A motor tilts the phone holder of a small robot through this toothed piece, which is shut inside the holder's foot. Datum: the hinge pin's centre, holder upright; x along the pin from the holder's middle.
- Pin: 3 mm steel. It must turn with the piece.
- Pinion: brass, 11 teeth, module 1, 20 degrees, shift +0.3, 19.3 mm below the pin, teeth from x 15 to 20.
- The holder turns 11/27 as fast as the pinion, from 90 degrees back to 20 degrees forward.
- The foot is made in two halves that part at the pin's centre, front and back. Together they leave a slot from x 14.85 to 19.65, closed 3.5 mm above the pin and 8.8 mm ahead of it, open below and behind. Behind the pin its roof runs only from 6.5 to 10 mm back; nearer the pin a clamp lever works above the slot.
- Torque: 0.20 N m held for hours, 0.44 N m at most, either way, passed to both halves of the foot.
- Need: 1,000 a year.

The pinion's centre distance and the ratio give 27 teeth of module 1, but the holder swings only 110 degrees. I keep the part of the gear that meets the pinion and about one tooth beyond each end.

Torque has to leave the gear without screws. Its top is cut straight, 3.5 mm above the pin, and lies against the roof of the slot on both sides of the pin. Whichever way the motor pushes, one half of that edge bears, the rear one only on the 3.5 mm under its roof. At 0.44 N m the pressure is about 4 MPa either way, which the foot bears easily.

Nylon with 30% glass suits a load held for hours, since it creeps less than plain nylon. The teeth see 0.44/0.0135 = 33 N at most, about 21 MPa over their 4.5 mm width.

The bore is 0.03 mm tight on the pin. A 2.3 mm deep pocket from one side leaves a rim, a hub and a 2.2 mm web, so that the moulding cools evenly and the teeth stay true.

The part in CadQuery (millimetres):

```python
"""Tilt sector."""

import math
import cadquery as cq

THIN_WALL = 2
MODULE = 1
PRESSURE_ANGLE = 20
BACKLASH = 0.09
SECTOR_TEETH = 27
SECTOR_X = (15, 19.5)
SECTOR_BOX = (-8.6, 3.5)
PIN_D = 3
FOOT_R = 10


def polar(r, degrees):
    return r * math.cos(math.radians(degrees)), r * math.sin(math.radians(degrees))


def gear_outline(teeth, shift=0, first=0):
    """An involute gear with the middle of a tooth at the angle first."""
    pitch, alpha = MODULE * teeth / 2, math.radians(PRESSURE_ANGLE)
    base, tip, root = pitch * math.cos(alpha), pitch + MODULE * (1 + shift), pitch - MODULE * (1.25 - shift)
    involute = lambda a: math.tan(a) - a
    thick = MODULE * (math.pi / 2 + 2 * shift * math.tan(alpha)) - BACKLASH
    half = lambda r: math.degrees(thick / (2 * pitch) + involute(alpha) - involute(math.acos(min(base / r, 1))))
    low = max(base, root)
    middle, step = (low + tip) / 2, 360 / teeth
    gear = cq.Workplane("XY").moveTo(*polar(root, first - step + half(low)))
    for k in range(teeth):
        at = first + k * step
        gear = gear.lineTo(*polar(root, at - half(low)))
        if low > root:
            gear = gear.lineTo(*polar(low, at - half(low)))
        gear = (
            gear.threePointArc(polar(middle, at - half(middle)), polar(tip, at - half(tip)))
            .lineTo(*polar(tip, at + half(tip)))
            .threePointArc(polar(middle, at + half(middle)), polar(low, at + half(low)))
        )
        if low > root:
            gear = gear.lineTo(*polar(root, at + half(low)))
    return gear.close()


def make_tilt_sector():
    """From the hinge pin's centre, holder upright: x runs back, y up and z along the pin, with z = 0 on the inner side, 15 from the holder's middle. Its straight top edge bears under both halves of the foot."""
    front, top = SECTOR_BOX
    width = SECTOR_X[1] - SECTOR_X[0]
    limits = cq.Workplane("XY").box(30, 30, width, centered=False).translate((front, top - 30, 0))
    sector = gear_outline(SECTOR_TEETH, first=-90 + 180 / SECTOR_TEETH).extrude(width).intersect(limits)

    pin_hole = cq.Workplane("XY").circle(PIN_D / 2 - 0.015).extrude(width)  # pressed on the hinge pin
    lead_in = (
        cq.Workplane("XY", origin=(0, 0, -0.1))
        .circle((PIN_D - 0.1) / 2 + 0.4 * math.tan(math.radians(40)))
        .extrude(0.4, taper=40)
    )
    pocket = (  # cored from the inner side
        cq.Workplane("XY")
        .circle(FOOT_R)
        .extrude(2.3)
        .intersect(limits.translate((THIN_WALL, -THIN_WALL, 0)))
        .cut(cq.Workplane("XY").circle(PIN_D / 2 + THIN_WALL).extrude(2.3))
    )
    return sector.cut(pin_hole).cut(lead_in).cut(pocket)


result = make_tilt_sector()
```
